Job: carry the torque of a small servo motor into the reducer that turns a robot's tool. Peak torque is 15.4 N m, reversing, at up to 4,500 rpm, in grease.

Measure from the motor's flange face. The motor shaft is 19 mm thick and 40 mm long, with a 6 x 6 mm key from 9 to 29 mm and an M5 thread in its end. A lip seal of 35 mm bore sits from 6 to 13 mm and runs on this part. The reducer's opening is 38 mm wide from 17 to 49 mm and 26 mm beyond. Its three spur gears have 36 teeth of module 1, lie 27 mm off the axis and reach from 56 to 64 mm. The shop's hob is 40 mm across. 300 a year are needed.

The centre distance of 27 mm and the gears' 36 teeth leave 18 teeth of module 1. They are 20 mm over the tips, so they pass the 26 mm opening, and they stand from 55 to 65 mm, 1 mm past the gears each way.

The space between shaft end and teeth is short, and the hob needs it. The hub is 35 mm thick for the seal up to 33 mm, narrows to 32 mm at 37 mm, then steps down to 28 and 24 mm and ends at 42 mm. These steps follow the curve of a 40 mm hob; a full 35 mm hub up to 42 mm would be cut into. The neck is 15 mm, just under the tooth roots, and sees 24 MPa in torsion round its 5.5 mm screw hole.

The piece is turned from 16MnCr5. The keyway is broached into a 26 mm relief groove, and hobbing and case-hardening follow, which also hardens the seal's track. Bore and track are ground last, the track by plunging, so that no spiral marks pump grease past the lip.

The keyway is 2.8 mm deep, to 12.3 mm from the axis, as DIN 6885 asks, and leaves the key 0.3 mm of room; at 2.55 mm it would leave only 0.05 mm. The hub's edge at 37 mm goes through the seal first, and on a chamfer of only 0.5 mm, from 34 mm, the lip could catch and tear. So a lead-in of 21 degrees is turned there, from 32 to 35 mm over 4 mm of length. Both its edges are polished round after the grinding; the model draws them sharp.

The model, in CadQuery:

```python
"""Wrist pinion."""

import math
import cadquery as cq


def polar(radius, angle):
    return (radius * math.cos(math.radians(angle)), radius * math.sin(math.radians(angle)))


LEAD_IN = 0.5
BACKLASH = 0.1
SHAFT_D = 19
KEY_WIDTH = 6
WRIST_PINION = (5, [(35, 37), (28, 40), (24, 42), (15, 55), (20, 65)], [(19, 30), (26, 34), (19, 40), (5.5, 65)])  # the hub steps down clear of the hob
SEAL_LEAD = (32, 4)  # the hub's lead-in for the lip seal: diameter at its slim end, and length; its edges are polished round, and drawn sharp
KEYWAY_DEPTH = 2.8  # in the hub, for a 6 x 6 key to DIN 6885
MODULE = 1
TEETH = 18


def tooth_gap(module, teeth, start, end):
    """What the hob takes from a blank between two teeth: 20 degree involutes, the gap on +X."""
    pitch_r, pressure = module * teeth / 2, math.radians(20)
    base_r, root_r, out_r = pitch_r * math.cos(pressure), pitch_r - 1.25 * module, pitch_r + 1.1 * module

    def half_gap(r):
        roll = math.acos(min(base_r / r, 1))
        return math.degrees(math.pi / 2 / teeth + BACKLASH / 2 / pitch_r - math.tan(pressure) + pressure + math.tan(roll) - roll)

    # the root lies inside the base circle, so the flanks run on radially below it
    radii = [base_r + (out_r - base_r) * k / 4 for k in range(5)]
    left = [polar(r, half_gap(r)) for r in radii]
    right = [polar(r, -half_gap(r)) for r in radii]
    return (
        cq.Workplane("XY", origin=(0, 0, start))
        .moveTo(*polar(root_r, -half_gap(base_r)))
        .lineTo(*polar(root_r, half_gap(base_r)))
        .lineTo(*left[0])
        .spline(left[1:], includeCurrent=True)
        .lineTo(out_r + module, 0)
        .lineTo(*right[-1])
        .spline(right[-2::-1], includeCurrent=True)
        .close()
        .extrude(end - start)
    )


def stepped(start, steps, inside=False, lead=LEAD_IN):
    """The (radius, z) line of the steps (diameter, end), with a lead-in on every edge that stands out, but for screw holes."""
    way, points = -1 if inside else 1, []
    for k, (d, end) in enumerate(steps):
        r = d / 2
        for z, along, other in ((start, 1, k - 1), (end, -1, k + 1)):
            drop = way * (r - steps[other][0] / 2) if 0 <= other < len(steps) else math.inf
            if d > 14 * inside and drop > 2 * lead:
                points += [(r - way * lead, z), (r, z + along * lead)][::along]
            else:
                points.append((r, z))
        start = end
    return points


def turned(points):
    """A round piece about Z from its (radius, z) half section."""
    return cq.Workplane("XZ").polyline(points).close().revolve(360, (0, 0, 0), (0, 1, 0))


bottom, outside, inside = WRIST_PINION
(_, start), (_, end) = outside[-2:]
(hub, hub_end), (slim, long) = outside[0], SEAL_LEAD
slope = (hub - slim) / 2 / long

gear = turned(stepped(bottom, outside) + stepped(bottom, inside, inside=True)[::-1])

# the seal's lead-in; the cutter runs 1 mm past each end
gear = gear.cut(turned([
    (slim / 2 - slope, hub_end + 1),
    (hub / 2 + slope, hub_end + 1),
    (hub / 2 + slope, hub_end - long - 1),
]))

gap = tooth_gap(MODULE, TEETH, start, end)
for k in range(TEETH):
    gear = gear.cut(gap.rotate((0, 0, 0), (0, 0, 1), (k + 0.5) * 360 / TEETH))

# keyway to DIN 6885
keyway = cq.Workplane("XY", origin=(0, 0, bottom)).box(
    SHAFT_D / 2 + KEYWAY_DEPTH, KEY_WIDTH, inside[0][1] - bottom, centered=(False, True, False)
)

result = gear.cut(keyway)
```
